Two legs of a small joined-stool table need tying together near the floor, along the table's length. Their facing sides are flat, parallel and 357 mm apart. Each is 45 mm wide and stays square for 96 mm up from the foot; above that the leg is turned. At the top an apron joins the same two legs, centred 397 mm above the floor. The tie is centred 61 mm up the legs and is in plain view from the front, so it should carry some decoration in keeping. If the loaded table is dragged endways across a floor, each foot resists with about 29 N. The table lives indoors. There are two ties in a table, 800 a year.

A 44 x 20 mm oak rail, centred 61 mm up, covers 39 to 83 mm of the leg and so stays on the square block. The legs' faces are parallel, so its ends are sawn square, 357 mm apart.

Glue on end grain holds little, so each end has two 8 mm dowel holes, 25 mm deep and 22 mm apart. Dragging bends each leg between the tie and the apron, one way at the bottom and the other at the top, and the bending changes over about halfway, 229 mm up. That puts 29 N × 229 mm on the joint, which is about 300 N on each dowel. Over the 16 mm glued into the leg this is about 0.75 N/mm², and wood glue holds several times as much.

For decoration, two vee grooves 1.3 mm deep run the length of the outer face, 6.5 mm apart, and leave a fine bead between them. One stock cutter makes both. The long edges are rounded to 2 mm, and the rail is painted after gluing.

CAD program (FreeCAD, mm):

```python
"""Long stretcher."""

import FreeCAD as App
import Part
from FreeCAD import Vector

LEG = 45
LEG_X = 201
ARRIS_R = 2  # on legs and rails
STRETCHER_H, STRETCHER_T = 44, 20
GROOVE_PITCH, GROOVE_DEPTH = 6.5, 1.3  # a bead between two vee grooves
RAIL_L = 2 * LEG_X - LEG
DOWEL_D = 8
DOWEL_L = 40
IN_LEG = 16
GLUE_ROOM = 1
STRETCHER_DOWELS = (-11, 11)

RAIL_BORE = DOWEL_L - IN_LEG + GLUE_ROOM


def make_rail(thickness, height, length, dowels):
    """Along x, with its outer face at -y and its ends bored for dowels."""
    rail = Part.makeBox(
        length, thickness, height, Vector(-length / 2, -thickness / 2, -height / 2)
    )
    long_edges = [e for e in rail.Edges if abs(e.tangentAt(e.FirstParameter).x) > 0.9]
    rail = rail.makeFillet(ARRIS_R, long_edges)
    bores = [
        Part.makeCylinder(
            DOWEL_D / 2, RAIL_BORE, Vector(end * length / 2, 0, z), Vector(-end, 0, 0)
        )
        for end in (-1, 1)
        for z in dowels
    ]
    return rail.cut(bores)


def make_groove(y, z):
    """A square bar on its corner, along x and longer than the rail."""
    corners = [
        Vector(-RAIL_L, y + GROOVE_DEPTH, z),
        Vector(-RAIL_L, y, z + GROOVE_DEPTH),
        Vector(-RAIL_L, y - GROOVE_DEPTH, z),
        Vector(-RAIL_L, y, z - GROOVE_DEPTH),
    ]
    profile = Part.Face(Part.makePolygon(corners + corners[:1]))
    return profile.extrude(Vector(2 * RAIL_L, 0, 0))


grooves = [make_groove(-STRETCHER_T / 2, s * GROOVE_PITCH / 2) for s in (-1, 1)]

result = make_rail(STRETCHER_T, STRETCHER_H, RAIL_L, STRETCHER_DOWELS).cut(grooves)
Part.show(result)
```
